An air cylinder in the lid of a glue tank keeps the cartridge's follower square while tank air drives it down. Design the piece on the end of its rod.

The rod has an M10 x 1.25 thread, 21 mm long, that ends 1 mm above the follower's flat top. A lock nut, 16 mm across flats and 5 mm thick, goes on above your part. With the rod drawn up there is 24 mm between the follower's top and the lid's gland, nut included.

The follower runs in the cartridge's 115 mm bore, and the cartridge may stand 4.5 mm off the rod's axis. The tab of a cartridge carrier reaches in to 47 mm from the axis, with its underside 31 mm above the follower's top, and shifts with the cartridge. The lid swings on a hinge opposite the tab, 103 mm from the axis and 9 mm below the follower's top. The rod pushes with 205 N, or 290 N at most, over 250 mm. It works in air at 6 bar, with silicone about. We make one for each feeder, 300 a year.

To hold the follower square, the contact should be as wide as the way in allows. The carrier's tab sets the limit, so the disc is 92 mm across. As the lid swings, the disc's rim keeps within 149.9 mm of the hinge's axis; the tab, shifted 4.5 mm toward the hinge, starts at 150.9 mm, so the disc passes it by 1 mm. In the cartridge it has 11.5 mm all round, more than the 4.5 mm of misplacement, and a 1 mm chamfer leads it into the mouth.

Inside the chamfer the flat is 90 mm across, so at 205 N it resists a tilt of 205 x 45 = 9.2 N m before one edge lifts.

It is turned from a sawn 6061 disc, which keeps the rod's moving weight low. The disc is 7 mm thick. With 290 N at the rim, the bending stress beside the hub is about 13 MPa.

A 28 mm hub raises the middle to 14 mm, for a long M10 thread and a seat for the lock nut. With the nut this makes 19 of the 24 mm. The flat underside touches the follower, while the rod's end stays 1 mm back inside the thread.

The model, in CadQuery:

```python
"""Pusher."""

import cadquery as cq

PUSHER_D = 92
PUSHER_H = 14

PUSHER = [(PUSHER_D / 2 - 1, 0), (PUSHER_D / 2, 1), (PUSHER_D / 2, 7), (14, 7), (14, PUSHER_H - 1), (13, PUSHER_H)]

result = (
    cq.Workplane("XZ")
    .polyline([(5, 0), *PUSHER, (5, PUSHER_H)])
    .close()
    .revolve(360, (0, 0), (0, 1))
)
```
